A folding drone arm is held open or folded by a sprung piece that slides in its hub and presses on a fixed ABS track. Each drone has four, so 800,000 are needed a year.

Sizes are radii from the hinge axis, at the piece's centreline.
- Track: radius 6.55 mm between the two end positions. At each end a 50° ramp lets a nose of 1.5 mm radius out to 7.45. The track widens 7.5° upward.
- Hub guide, from 4.1 to 5.6: a notch 2.46 mm wide at its closed top, 1.4 above the centreline, widening 7.5° a side downward.
- Behind the guide is a lane 4.2 mm wide. Guide and lane share a flat floor, 1.4 below the centreline.
- Spring: 2.6 mm outside, 1.6 bore, 6.5 long as fitted. It bears at radius 2.1 and pushes with 10 to 19 N. A 1.6 mm slot lies behind it.
- Side load at the ramp: 25 N.
- The piece must not fall out when the arm is off the body. No lubrication.

Sliding dry on ABS under 19 N calls for acetal, and 800,000 a year for a mould. The nose has a 1.5 mm radius and leans 7.5° with the track, so it touches along a line and not at a point.

The body is 2.6 mm wide at mid-height. Its sides slope like the notch, with about 0.1 mm of play. The 25 N side load acts some 1.3 mm outside the hub and gives about 11 MPa in the body, well within acetal's strength.

A flange 3.8 mm wide and 1.0 mm thick cannot pass the notch, so the piece stays in the hub; its back is the spring's seat. A stem 8.1 mm long runs through the spring into the slot behind. It is 1.4 mm thick at its end and, with its draft, 1.54 at the flange, where the spring's bore leaves it 0.03 a side. That is too little: the bore of so small a spring varies by up to about 0.1 mm, and a tight one would bind. The stem must be drawn 1.25 mm thick at its end, which makes it 1.39 at the flange and leaves 0.1 a side. It keeps the spring straight and the plunger level.

The mould parts in the flange, which keeps the seam off the nose and the sliding faces.

CAD program (CadQuery, mm):

```python
"""Detent plunger. Lies along x. Its sides slope as the hub's notch does and its round nose leans as the track does; the flange keeps it in."""

import math
import cadquery as cq

HUB_CONE = 7.5
DETENT_W = 2.6
DETENT_H = 2.6
DETENT_TIP = 7.45
DETENT_NOSE_R = 1.5
DETENT_FLANGE, DETENT_FLANGE_W, DETENT_STEM_D, DETENT_END = (-3.1, -2.1), 3.8, 1.4, 6.0


def tan(degrees):
    return math.tan(math.radians(degrees))


slope, low, high = tan(HUB_CONE), -DETENT_H / 2, DETENT_H / 2

tooth = (
    cq.Workplane("ZY", origin=(DETENT_FLANGE[0], 0, 0))
    .polyline([(z, s * (DETENT_W / 2 - z * slope)) for s, z in ((-1, low), (1, low), (1, high), (-1, high))])
    .close()
    .extrude(DETENT_TIP, taper=0.5)
)

nose_outline = (
    cq.Workplane("XY", origin=(-2 * low * slope, 0, 2 * low))
    .slot2D(2 * DETENT_TIP, 2 * DETENT_NOSE_R)
    .val()
)
nose = cq.Solid.extrudeLinear(nose_outline, [], cq.Vector(-slope, 0, 1) * (2 * DETENT_H))

flange = (
    cq.Workplane("YZ", origin=(DETENT_FLANGE[0], 0, 0))
    .rect(DETENT_FLANGE_W, DETENT_H)
    .extrude(DETENT_FLANGE[1] - DETENT_FLANGE[0])
)

stem = (
    cq.Workplane("ZY", origin=(DETENT_END, 0, 0))
    .circle(DETENT_STEM_D / 2)
    .extrude(DETENT_END - DETENT_FLANGE[1], taper=-0.5)
)

result = tooth.intersect(cq.Workplane(obj=nose)).union(flange).union(stem)
```
